This door closes the battery bay in the belly of a 63 g toy quadcopter and is opened for every charge; 100,000 are needed a year. Take as datum the axis of an M1.6 brass insert, where it crosses the belly's outer face. The door lies flush in a recess 1.1 mm deep and 24.2 mm wide, which runs from 52.3 mm to 7.7 mm behind the datum and then tapers to 5.8 mm wide at 3.4 mm ahead of it. Behind the recess, a slot 8.6 mm wide reaches 1.9 mm further back over a ledge whose top is 0.95 mm above the outer face. The insert starts 2.8 mm above that face, in a 5.6 mm pocket. The bay is 23 mm wide, and its 20 mm wide cell lies 2.8 mm above the outer face on a foam pad. The screw has a 3.2 x 1.3 mm head and a waist, and a 3 x 0.3 mm washer must keep it in the door.

The door must open with one screw, keep that screw, and press the cell's pad. I mould it in clear ABS, which is stiffer than polypropylene and so stays flatter over 55 mm.

The plate is 1.1 mm thick, to lie flush, with 0.2 mm of gap all round. At the rear a tongue 8 mm wide hooks 1.6 mm past the recess's edge, with 0.15 mm of play over the ledge, so the single screw can sit at the other end.

Two ribs, 1 mm thick and 3.5 mm high, stiffen the plate along the bay. They stand in the space between the cell's sides and the bay's walls, with at least 0.15 mm on each side.

The screw's head sinks into a 3.5 mm well and bears on 0.9 mm of plastic. Behind that, a 5.4 mm boss holds a 3.3 mm pocket, 0.5 mm deep. The washer lies there in the screw's waist, and the thread cannot fall through it.

The part in CadQuery (millimetres):

```python
"""Battery door. The brief's datum lies at (0, -25, 7) here; y points to the rear, and z up into the bay."""

import math
import cadquery as cq

ABS_WALL = 0.9
DRAFT = 1
PLAY = 0.1
BELLY_Z = 7
LEAD_IN = 0.3
DOOR_PLAN = [(11.9, 27.1), (11.9, -17.2), (2.8, -28.2)]
DOOR_T = 1.1
DOOR_TOP = BELLY_Z + DOOR_T
DOOR_RIB_X, DOOR_RIB_Y, DOOR_RIB_T, DOOR_RIB_H = 10.75, (-15, 25.5), 1, 3.5
TONGUE_W = 8
TONGUE_Y = (26.1, 28.9)
DOOR_SCREW_Y, DOOR_SEAT, DOOR_WELL_D, DOOR_BOSS_D = -25, BELLY_Z + 1.4, 3.5, 5.4
DOOR_SCREW_D = 1.6
WASHER_D = 3
WASHER_T = 0.3
WASHER_Z = DOOR_SEAT + ABS_WALL
INSERT_Z = WASHER_Z + WASHER_T + 2 * PLAY

slope = math.tan(math.radians(DRAFT))

plate = (
    cq.Workplane("XY", origin=(0, 0, BELLY_Z))
    .polyline(DOOR_PLAN[::-1] + [(-x, y) for x, y in DOOR_PLAN])
    .close()
    .extrude(DOOR_T)
    .edges("|Z")
    .fillet(1.5)
)

rib_length = DOOR_RIB_Y[1] - DOOR_RIB_Y[0]
more = 2 * DOOR_RIB_H * slope
rib = (
    cq.Workplane("XY", origin=(DOOR_RIB_X, sum(DOOR_RIB_Y) / 2, DOOR_TOP))
    .rect(DOOR_RIB_T + more, rib_length + more)
    .workplane(offset=DOOR_RIB_H)
    .rect(DOOR_RIB_T, rib_length)
    .loft(ruled=True)
)

screw_plane = cq.Workplane("XZ", origin=(0, DOOR_SCREW_Y, 0))
boss = (
    screw_plane
    .polyline([
        (0, DOOR_TOP),
        (DOOR_BOSS_D / 2, DOOR_TOP),
        (DOOR_BOSS_D / 2 - (INSERT_Z - DOOR_TOP) * slope, INSERT_Z),
        (0, INSERT_Z),
    ])
    .close()
    .revolve(360, (0, 0), (0, 1))
)

# screw well, screw hole and washer recess
screw_r = DOOR_SCREW_D / 2 + PLAY
washer_r = (WASHER_D + 3 * PLAY) / 2
bore = (
    screw_plane
    .polyline([
        (0, BELLY_Z),
        (DOOR_WELL_D / 2 + (DOOR_SEAT - BELLY_Z) * slope, BELLY_Z),
        (DOOR_WELL_D / 2, DOOR_SEAT),
        (screw_r, DOOR_SEAT),
        (screw_r, WASHER_Z),
        (washer_r, WASHER_Z),
        (washer_r, INSERT_Z),
        (0, INSERT_Z),
    ])
    .close()
    .revolve(360, (0, 0), (0, 1))
)

# the tongue hooks over the ledge behind the bay
root, tip = TONGUE_Y
tongue = (
    cq.Workplane("YZ")
    .polyline([
        (root, DOOR_TOP),
        (tip - LEAD_IN, DOOR_TOP),
        (tip, DOOR_TOP + LEAD_IN),
        (tip, DOOR_TOP + DOOR_T),
        (root, DOOR_TOP + DOOR_T),
    ])
    .close()
    .extrude(TONGUE_W / 2, both=True)
)

result = plate.union(rib).union(rib.mirror("YZ")).union(boss).cut(bore).union(tongue)
```
